- A road wheel that presses a toothed rubber belt to the ground under a tracked robot. Other wheels guide the belt sideways.
- Axle height above ground: 86 mm. Belt: 50 mm wide, 26 mm thick from tooth tips to lug tips.
- Datum: the belt's middle plane. A fixed axle carries two sealed 6003 bearings (17 x 35 x 10) at 10 to 20 mm outward and 14 to 24 mm inward. A spacer sets the inner rings.
- The axle's collar begins 28 mm inward.
- Worst load: 750 N, when the wheel stands on an edge and carries half the robot. About 130 rpm.
- Grit, water, no care.
- Four a year.

Ground height and belt thickness leave a 60 mm radius. The tread is 52 mm wide, 1 mm more than the belt on each side, and plain, since nothing has to be guided here. Its back stays 2 mm clear of the axle's collar.

I turn it from acetal: it doesn't rust, needs no paint and is kind to the belt's teeth. The load allows it, as 750 N over two 35 x 10 mm seats is about 1 MPa.

The seats are 0.08 mm under the bearing's size, because plastic needs a firmer press than metal. A rib between them, 30 mm in bore, stops the inner bearing. The outer one stands 0.2 mm off its shoulder, so the spacer alone sets the distance and the bearings aren't squeezed.

A ring-shaped recess in the outer face, between 24 and 37 mm radius, takes out weight and leaves 6.5 mm of hub wall.

The model, in CadQuery:

```python
"""Middle wheel."""

import cadquery as cq

WHEEL_R = 60
WHEEL_W = 52
HUB_R = 24
HUB_FACE = 21
RECESS_FLOOR = 8
WHEEL_BEARING, WHEEL_SEATS = (17, 22.8, 35, 10), (-24, 10)  # 6003: bore, inner ring, outside, width
TIGHT_IN_ACETAL = 0.08
SEAT_RELIEF = 0.2

(inner, outer), seat, width = WHEEL_SEATS, (WHEEL_BEARING[2] - TIGHT_IN_ACETAL) / 2, WHEEL_BEARING[3]

r = WHEEL_R
recess = 37

half = WHEEL_W / 2
wheel = (
    cq.Workplane("XZ")
    .polyline([
        (seat + 0.5, HUB_FACE),
        (seat, HUB_FACE - 0.5),
        (seat, outer - SEAT_RELIEF),
        (seat - 2.5, outer - SEAT_RELIEF),
        (seat - 2.5, inner + width),
        (seat, inner + width),
        (seat, -half + 0.5),
        (seat + 0.5, -half),
        (r - 1.5, -half),
        (r, -half + 1.5),
        (r, half - 1.5),
        (r - 1.5, half),
        (recess + 1, half),
        (recess, half - 1),
        (recess, HUB_FACE),
    ])
    .close()
    .revolve(360, (0, 0), (0, 1))
)

wheel_recess = (
    cq.Workplane("XZ")
    .polyline([(HUB_R, RECESS_FLOOR), (recess, RECESS_FLOOR), (recess, HUB_FACE), (HUB_R, HUB_FACE)])
    .close()
    .revolve(360, (0, 0), (0, 1))
)

result = wheel.cut(wheel_recess)
```
